On top of a gimbal's upright arm sits a removable tracking camera of about 20 g, and this part is its socket. The arm's end face is 29.4 x 14.2 mm; its centre is the datum. The end wall is 5.4 mm thick, has a 6.1 mm hole in the middle for the contacts' lead, may be drilled, and can take M2 screws from both narrow sides, 2.7 mm below the face. The camera's underside stands 3.2 mm above the face. It has an 8 x 3 mm contact block in the middle, magnets of 4 x 1.5 mm at 8 mm to each side, and a keyway of 6.15 x 1.75 mm, 1.35 mm deep, centred 4 mm along and 4.3 mm across. Two latches, 8.2 mm wide with 0.7 mm barbs that taper downwards at 25 degrees, must hook 12.9 mm from the centre and 2.1 mm above the face. Users change the camera daily. 200,000 a year.

Daily latching asks for a tough plastic that holds small details, so the dock is moulded in PC-ABS.

- Two ledges, 9 mm wide and 1.1 mm thick, overhang 0.9 mm for the 0.7 mm barbs. The space under them is open downwards, so the two mould halves form them without slides. A small chamfer on top and the barbs' own taper spread the latches.
- A key of 6 x 1.6 mm, 1.2 mm high, stands off centre. A camera turned round cannot seat, which protects the contacts from reversed polarity.
- Pockets of 4.05 mm take the magnets flush. An opening of 8.05 x 3.05 mm holds the contact block and passes its lead.
- There is no room for screw heads on top. Two 4.5 mm pegs reach about 5 mm into the end wall instead, and the M2 side screws cross them through holes drilled after moulding. The dock then cannot be pulled off with the camera.

The part in CadQuery (millimetres):

```python
"""Dock. The centre of the arm's end face lies at (0, 65.6, 30.5); x runs along the face, y across it and z up to the camera."""

import cadquery as cq

FINE_DRAFT = 0.6
ROTOR_T = 7.5
LINER_T = 0.3
SOCKET_DEPTH = 18
SEAT_Z = ROTOR_T + LINER_T
ROLL_REACH = 98.5
TILT_FACE = ROLL_REACH - SOCKET_DEPTH
UPRIGHT_Y = (58.5, TILT_FACE - SEAT_Z)
UPRIGHT_Z = (-74, 30.5)
UPRIGHT_HALF = 14.7
TRACKER_Z = (33.7, 72)

UPRIGHT_MID = sum(UPRIGHT_Y) / 2
DOCK_PEG = 8.3
PEG_D = 4.5
DOCK_SCREW_Z = UPRIGHT_Z[1] - 2.7
DOCK_MAGNETS, DOCK_KEY = (-8, 8), (6, 1.6, 4, UPRIGHT_MID + 4.3)  # the key is off centre, so that the tracker goes on one way only
DOCK_Z, LEDGE_X, LEDGE_Z = UPRIGHT_Z[1] + 0.12, UPRIGHT_HALF - 1.8, UPRIGHT_Z[1] + 2.1


def dock_moulding():
    z0, z1 = DOCK_Z, TRACKER_Z[0]
    plate = cq.Sketch().rect(2 * UPRIGHT_HALF, UPRIGHT_Y[1] - UPRIGHT_Y[0]).vertices().fillet(1.2)
    dock = cq.Workplane("XY", origin=(0, UPRIGHT_MID, z0)).placeSketch(plate).extrude(z1 - z0, taper=FINE_DRAFT)

    # the latches ride down a chamfer and hook under a ledge at each end
    notch = [(LEDGE_X - 0.9, z0), (LEDGE_X - 0.9, LEDGE_Z), (LEDGE_X, LEDGE_Z), (LEDGE_X, z1 - 0.7), (LEDGE_X - 0.35, z1), (UPRIGHT_HALF + 1, z1), (UPRIGHT_HALF + 1, z0)]
    latch = cq.Workplane("XZ", origin=(0, UPRIGHT_MID, 0)).polyline(notch).close().extrude(4.5, both=True)
    dock = dock.cut(latch).cut(latch.mirror("YZ"))

    underside = cq.Plane(origin=(0, UPRIGHT_MID, z0), xDir=(1, 0, 0), normal=(0, 0, -1))
    for s in (-1, 1):
        peg = cq.Workplane(underside).center(s * DOCK_PEG, 0).circle(PEG_D / 2).extrude(z0 - (DOCK_SCREW_Z - 2.4), taper=FINE_DRAFT)
        dock = dock.union(peg)

    w, h, x, y = DOCK_KEY
    key = cq.Sketch().rect(w, h).vertices().fillet(0.5)
    dock = dock.union(cq.Workplane("XY", origin=(x, y, z1)).placeSketch(key).extrude(1.2, taper=5))

    magnets = (
        cq.Workplane("XY", origin=(0, UPRIGHT_MID, z1))
        .pushPoints([(x, 0) for x in DOCK_MAGNETS])
        .circle(4.05 / 2)
        .extrude(-1.5)
    )
    window = cq.Workplane("XY", origin=(0, UPRIGHT_MID, z0)).rect(8.05, 3.05).extrude(z1 - z0)
    return dock.cut(magnets).cut(window)


blank = dock_moulding()
holes = cq.Workplane("YZ", origin=(0, UPRIGHT_MID, DOCK_SCREW_Z)).circle(2.1 / 2).extrude(DOCK_PEG + PEG_D, both=True)

result = blank.cut(holes)
```
